In the bottom of a prosthetic socket, a toothed pin 7 mm in diameter drops in each morning and is caught by a sideways pawl. The pin needs a hard guide. Heights are from the socket's underside, where a steel plate lies: the floor has a 13.3 mm hole, the plastic lock body above it has a bore that narrows upward from 13.6 to 13.1 mm and ends in a deck at 28 mm, and a dished plate with a 14 mm hole is screwed down over the deck. Round its hole the plate is recessed underneath, 17.2 mm wide and 2.1 mm deep. The pawl is a 6 mm rod with a 4.4 mm tip, sliding at 23.5 mm height; it must stop with its tip 2.6 mm from the pin's axis. The guide should also centre the lock in the floor. Water and grit come in with the pin. 1,500 a year.

A steel guide inside plastic must be held without glue, so it gets a flange, 17 × 2 mm, that lies on the deck and is trapped by the dished plate.

The shank is 13 mm across and runs down through the floor's hole, which centres the whole lock. It ends 0.5 mm above the underside, so it never props the socket off the steel plate. The bore is 7.2 mm, 0.2 mm over the pin. A 45° mouth widens it to 12.2 mm, just inside the 14 mm hole above, and the pin finds its way in.

The pawl's tip passes through a 4.8 mm cross hole. Its 6 mm shoulder doesn't, and comes to rest on the bush: that is the pawl's stop. Stainless 303 turns easily, and bore and shank are cut in one chucking so they run true.

The model, in CadQuery:

```python
"""Lock bush. Guides the pin, and centres the lock in the cup's floor."""

import cadquery as cq

LOCK_TOP = 28
BUSH_D, BUSH_BORE, BUSH_FLANGE, BUSH_MOUTH = 13, 7.2, (17, 2), 2.5
BUTTON_Z = 11.5
LINK_ARMS = (7.5, 4.5)
PAWL_Z = BUTTON_Z + sum(LINK_ARMS)
PAWL_HOLE = 4.8


def turned(outline):
    """A round piece about z, from its half section as (radius, z)."""
    return cq.Workplane("XZ").polyline(outline).close().revolve(360, (0, 0), (0, 1))


def along_x(x, z, d):
    """A round bore in the lock's middle plane."""
    return cq.Workplane("YZ", origin=(x[0], 0, z)).circle(d / 2).extrude(x[1] - x[0])


BUSH_TOP = LOCK_TOP + BUSH_FLANGE[1]
BUSH_OUTSIDE = [(BUSH_D / 2 - 0.5, 0.5), (BUSH_D / 2, 1), (BUSH_D / 2, LOCK_TOP), (BUSH_FLANGE[0] / 2, LOCK_TOP), (BUSH_FLANGE[0] / 2, BUSH_TOP)]

bush = turned([*BUSH_OUTSIDE, (BUSH_BORE / 2 + BUSH_MOUTH, BUSH_TOP), (BUSH_BORE / 2, BUSH_TOP - BUSH_MOUTH), (BUSH_BORE / 2, 0.5)])
bush = bush.cut(along_x((-10, 0), PAWL_Z, PAWL_HOLE))

result = bush
```
